- Carries the rotor of a fan motor in two ball bearings. Drive torque doesn't pass through it.
- Datum: the hub's rear face, which the front bearing's inner ring rests on; distances run to the rear.
- Hub: 20 H7 bore, from -24 to 0 mm. This joint is never undone.
- Front bearing: 20 mm bore, 0 to 12 mm. It is pressed on from the rear end.
- Rear bearing: 20 mm bore, 64 to 78 mm, held on the shaft in both directions. It must come off for service.
- An insulating film closes the bore at 84 mm.
- Loads: 56 N of rotor weight close to the front bearing, and up to 266 N along the axis toward the hub.
- 1,550 rpm for 30,000 hours. 20,000 needed each year.

Bending is slight: 56 N acts almost over the front bearing. The bearings' bore sets the diameter at 20 mm, and the fits do the rest of the work. C45 bar is turned, then ground on its three seats.

The seats step down toward the rear, because both bearings go on from that end. The hub's seat is 20.04 mm for a firm press, the front bearing's 20.006 mm and the rear one's 20.000 mm. Between the bearings the shaft is relieved to 19.6 mm, so the front bearing slides freely there and less length is ground.

Two circlip grooves, 19 mm across and 1.3 mm wide, lie against the rear bearing's two faces. The outer clip carries the 266 N. On the groove's 30 mm² shoulder that is 9 MPa.

The shaft is 106 mm long and ends 2 mm short of the film. Both ends have a 1 mm chamfer, and the rear end a centre hole.

The part in OpenSCAD (millimetres):

```openscad
// Shaft. +z points to the rear; the brief's datum, the hub's rear face, lies at z = -59.

$fn = 96;

hub_fit = 0.04;
shaft_d = 20;
shaft_ends = [-83, 23];
shaft_groove = [19, 1.3];  // grooves to DIN 471
waist_d = 19.6;
waist_ends = [-45, 0];  // relieved between the bearing seats
front_z = -59;
rear_w = 14;
rear_z = 5;
front_fit = 0.006;
clip_z = rear_z + rear_w;
hub_seat_z = front_z - 0.5;
groove_zs = [clip_z, rear_z - shaft_groove[1]];
end_chamfer = 1;

shaft_r = shaft_d / 2;
front_r = (shaft_d + front_fit) / 2;
hub_r = (shaft_d + hub_fit) / 2;

// The profiles are drawn as (r, z).

module body() {
    polygon([
        [0, shaft_ends[0]],
        [hub_r - end_chamfer, shaft_ends[0]],
        [hub_r, shaft_ends[0] + end_chamfer],
        [hub_r, hub_seat_z],
        [front_r, hub_seat_z],
        [front_r, waist_ends[0] + 1],
        [shaft_r, waist_ends[0] + 1],
        [shaft_r, shaft_ends[1] - end_chamfer],
        [shaft_r - end_chamfer, shaft_ends[1]],
        [0, shaft_ends[1]]
    ]);
}

module centre_hole(d = 3.5, depth = 3, draft = 30) {
    eps = 0.01;
    z = shaft_ends[1];
    polygon([
        [-eps, z - depth],
        [d / 2 - depth * tan(draft), z - depth],
        [d / 2, z],
        [d / 2, z + eps],
        [-eps, z + eps]
    ]);
}

module groove() {
    translate([shaft_groove[0] / 2, 0])
        square([(shaft_d + 1 - shaft_groove[0]) / 2, shaft_groove[1]]);
}

module waist() {
    polygon([
        [shaft_r + 0.2, waist_ends[0] - 1],
        [waist_d / 2, waist_ends[0] + 1],
        [waist_d / 2, waist_ends[1] - 1],
        [shaft_r + 0.2, waist_ends[1] + 1]
    ]);
}

rotate_extrude()
    difference() {
        body();
        centre_hole();
        for (z = groove_zs)
            translate([0, z]) groove();
        waist();
    }
```
